Please design the housing for the sensor board of an industrial robot. It hangs on the side wall of a larger electrical box at the robot's fixed base.

Take the board's centre, projected onto that wall, as datum:
- The wall offers four M4 threads, 90 mm apart across and 130 mm upward.
- Sensor leads come through a 36 mm hole in the wall, its centre 5 mm below the datum, in a bundle of about 18 mm.
- The board is 130 × 130 × 1.6 mm, with M3 holes 120 mm apart both ways and a 28 mm hole, 5 mm below its centre, through which the sensor leads come up. It needs about 50 mm free above it for plugs and lead loops.
- A data socket sits on the rear side, its centre 42 mm from the wall. It needs an opening of 30 × 50 mm and M4 screws at 32 × 70 mm. Its flange is 43 × 80 mm.

The board must be reachable from outside. The hall is dry but dusty, and loads are small. We build 300 a year.

A board, a socket and a few leads need only a light steel tray, laser cut and bent from 1.9 mm DC01 and powder coated. At 300 a year this needs no tool of its own.

The tray is 152 mm square and 90 mm deep. Inside it measures 148.2 mm, which leaves 9 mm around the board. The four walls are bent up from one blank and meet at their inner corners. Left open, these corners would let dust in: each has a slit of 0.3 mm and, at the bends, a hole up to about 3 mm wide. All four are closed with sealant after coating. It goes on from outside, where the walls' edges leave a groove, so that the lid still drops in.

Pressed-in standoffs hold the board 8 mm above the floor. The four wall screws lie at the board's edge, so the tray is screwed on first and the board fitted afterwards. The powder coat insulates and the tray has no earth stud, so one of these screws stands on a serrated washer, which bites through to the steel and earths the tray to the larger box. A 25 mm hole takes a grommet for the sensor leads. The rear wall has the socket's 30 × 50 mm window and four holes for pressed-in M4 nuts, because 1.9 mm of sheet is too thin for a good M4 thread. Four holes near the rim take the lid's screws.

CAD program (OpenSCAD, mm):

```openscad
// Data box. The origin is the datum on the wall; z points away from the wall, y up and -x to the rear.

$fn = 96;
eps = 0.01;

SHEET = 1.9;
CLINCH_HOLE = 5.4;
STANDOFF_HOLE = 4.2;
CLEAR_4 = 4.5;

// the case
width = 152;
height = 152;
depth = 90;

BOARD_HOLES = [120, 120];
WALL_SCREWS = [90, 130];
SOCKET_PITCH = [32, 70];
SOCKET_WINDOW = [30, 50];
DATA_PORT = [0, -5];

t = SHEET;
r = t;  // inside radius of the bends

// The size of the case across the walls at a turn
function across(turn) = turn % 180 == 0 ? width : height;

module corners(pitch) {
    for (i = [-1, 1], j = [-1, 1])
        translate([i * pitch[0] / 2, j * pitch[1] / 2, 0]) children();
}

// The place on the outside of a tray's wall
module on_wall(turn, along, z) {
    rotate([0, 0, turn])
        translate([across(turn) / 2, along, z])
            rotate([0, 90, 0]) children();
}

// A hole through the sheet, whose upper face is at z = 0
module hole(d) {
    translate([0, 0, -t - 0.5]) cylinder(d = d, h = t + 1);
}

module window(size, radius) {
    translate([0, 0, -t - 0.5])
        linear_extrude(t + 1)
            offset(r = radius) offset(delta = -radius)
                square(size, center = true);
}

module bend_profile() {
    steps = $fn / 4;
    polygon([
        [-eps, -r - t],
        for (i = [0 : steps]) let (a = -90 + 90 * i / steps) (r + t) * [cos(a), sin(a)],
        [r + t, eps],
        [r, eps],
        for (i = [0 : steps]) let (a = -90 * i / steps) r * [cos(a), sin(a)],
        [-eps, -r]
    ]);
}

module flange(turn) {
    out = across(turn) / 2;
    half = across(turn + 90) / 2;
    wide = half - t - 0.2;
    rotate([0, 0, turn]) {
        translate([out - r - t, 0, r + t])
            rotate([90, 0, 0])
                linear_extrude(2 * (half - 2 * t - 0.5), center = true)
                    bend_profile();
        translate([out - t, -wide, 2 * t])
            cube([t, 2 * wide, depth - 2 * t]);
    }
}

// A floor with four walls that meet at their inner corners, which get sealant after coating.
module tray() {
    translate([-width / 2 + 2 * t, -height / 2 + 2 * t, 0])
        cube([width - 4 * t, height - 4 * t, t]);
    for (turn = [0, 90, 180, 270]) flange(turn);
}

difference() {
    tray();

    translate([0, 0, t]) {
        // the first stands on a serrated washer, which earths the coated tray
        corners(WALL_SCREWS) hole(CLEAR_4);
        translate(DATA_PORT) hole(25);
        corners(BOARD_HOLES) hole(STANDOFF_HOLE);
    }

    // lid screws
    for (turn = [90, 270], along = [-45, 45])
        on_wall(turn, along, depth - 7) hole(CLEAR_4);

    // a heavy-duty panel socket, and its screws
    on_wall(180, 0, 42) {
        window(SOCKET_WINDOW, 3);
        corners(SOCKET_PITCH) hole(CLINCH_HOLE);
    }
}
```
